This cover keeps a stop slider down in its curved track on a robot's base. Seen from the turning axis, the track runs at 315 mm radius, 60 mm wide and 42° to each side of the rear. The slider's block fills the track's width and spans ±9°. A dog on it, 28 mm wide and ±4.5° long, rises through the cover and travels 16° each way, plus 11° when a buffer folds. In a crash a pin pushes the dog with 130 kN, which tips the block and lifts one end of it with about 80 kN. The base's top face offers fourteen M12 threads, at radii of 270 and 360 mm and at 0, ±11, ±22 and ±42°. The pin's end sweeps past 18 mm above that face. 200 are needed a year.

A flat plate does this job, so it is cut by laser from S355, with its slot and screw holes in the same cut.

It is 15 mm thick, which leaves 3 mm under the passing pin. The slot is 30 mm wide, 1 mm clear of the dog on each side, so the plate overlaps the track by 15 mm along both edges and holds the block there. It reaches 33.5° each way: 4.5 for half the dog, 16 of travel, 11 for the folding buffer and 2 to spare. A slot shorter by more than those 2° would stop the dog before the buffer has done its work.

The plate is 128 mm wide and follows the track's curve, with 19 mm from the screws' centres to its edges. The holes are 13.5 mm.

The part in build123d (millimetres):

```python
"""Stop cover."""

import math
from collections import namedtuple
from build123d import *

X, Y, Z = Vector(1, 0, 0), Vector(0, 1, 0), Vector(0, 0, 1)


def facing(x, y, z, normal, across=None):
    """A plane at that point. Where it looks along x its first coordinate is y, else x."""
    return Plane((x, y, z), x_dir=across if across is not None else Y if normal.X else X, z_dir=normal)


def circle_of(d, count, start=0):
    return [(d / 2 * math.cos(a), d / 2 * math.sin(a)) for a in (math.radians(start + 360 * k / count) for k in range(count))]


CLEAR = {3: 3.4, 4: 4.5, 5: 5.5, 6: 6.6, 8: 9, 10: 11, 12: 13.5, 16: 17.5, 20: 22}
Track = namedtuple("Track", "name on sizes deep")  # a cast, curved pocket about its plane's origin; sizes: of its sector
Holes = namedtuple("Holes", "name on at kind d deep")  # drill, ream, tap, tap through, spot (deep: above the plane)
Reducer = namedtuple("Reducer", "flange circle count screw case carrier length flange_at flange_thick bolt_circle group step bolt bore ratio kg name")
R1 = Reducer(490, 460, 20, 12, 430, 400, 125, 65, 35, 310, 5, 15, 12, 100, 45, 105, "sealed hollow cycloidal reducer 4900 N m, 45:1, with centre gear")
CARRIER_1 = 365
BASE_TOP = CARRIER_1 - R1.flange_at - R1.flange_thick
STOP_PIN_OUT = 315
CRASH_LONG = 95
SLIDER_HALF, DOG_HALF, SLIDER_TRAVEL, CRASH_STROKE = 9, 4.5, 16, 11  # degrees about axis 1
CRASH_HALF = math.degrees(math.asin(CRASH_LONG / 2 / STOP_PIN_OUT))
TRACK_HALF, TRACK_WIDE, TRACK_DEEP, TRACK_CORNER = SLIDER_TRAVEL + SLIDER_HALF + 2 * CRASH_HALF, 60, 56, 10.5  # room for the tube's folds
DOG_WIDE = 28
STOP_COVER_WIDE = 128
STOP_COVER_THICK = 15
STOP_TRACK = Track("stop track", facing(0, 0, BASE_TOP, Z), (STOP_PIN_OUT, TRACK_HALF, TRACK_WIDE, TRACK_CORNER, -CRASH_HALF), TRACK_DEEP)


def round_axis_1(radius, *angles):
    """Points at those angles from straight behind."""
    return [circle_of(2 * radius, 1, 90 + angle)[0] for angle in angles]


STOP_TAPS = Holes("stop cover screws", STOP_TRACK.on, [p for side in (1, -1) for p in round_axis_1(STOP_PIN_OUT + side * 45, -42, -22, -11, 0, 11, 22, 42)], "tap", 12, 24)


def outline(corners, plane=Plane.XY):
    """A sketch from corners (u, v) or (u, v, radius)."""
    points = [c[:2] for c in corners]
    if sum(a[0] * b[1] - b[0] * a[1] for a, b in zip(points, points[1:] + points[:1])) < 0:
        points.reverse()
    with BuildSketch(plane) as drawn:
        Polygon(*points, align=None)
        for u, v, radius in (c for c in corners if len(c) == 3):
            fillet(drawn.vertices().sort_by_distance((u, v, 0))[0], radius)
    return drawn.sketch


def sector(radius, half, wide, corner, skew=0):
    """A stretch of a ring, half degrees on each side of y. Its ends are radial, or turned outward by skew."""
    ends = [Vector(round_axis_1(radius, side * half)[0]) + Vector(round_axis_1(out, side * (half + skew))[0]) for side, out in ((1, -wide), (1, 2 * radius), (-1, 2 * radius), (-1, -wide))]
    with BuildSketch() as stretch:
        Circle(radius + wide / 2)
        Circle(radius - wide / 2, mode=Mode.SUBTRACT)
        add(outline([(p.X, p.Y) for p in ends]), mode=Mode.INTERSECT)
        fillet(stretch.vertices(), corner)
    return stretch.sketch


def stop_cover_outline():
    with BuildSketch() as cover:
        add(sector(STOP_PIN_OUT, TRACK_HALF + 5, STOP_COVER_WIDE, 20))
        add(sector(STOP_PIN_OUT, DOG_HALF + SLIDER_TRAVEL + CRASH_STROKE + 2, DOG_WIDE + 2, 8), mode=Mode.SUBTRACT)
        with Locations(*STOP_TAPS.at):
            Circle(CLEAR[STOP_TAPS.d] / 2, mode=Mode.SUBTRACT)
    return cover.sketch


with BuildPart() as cover:
    extrude(stop_cover_outline(), STOP_COVER_THICK)

result = cover.part
```
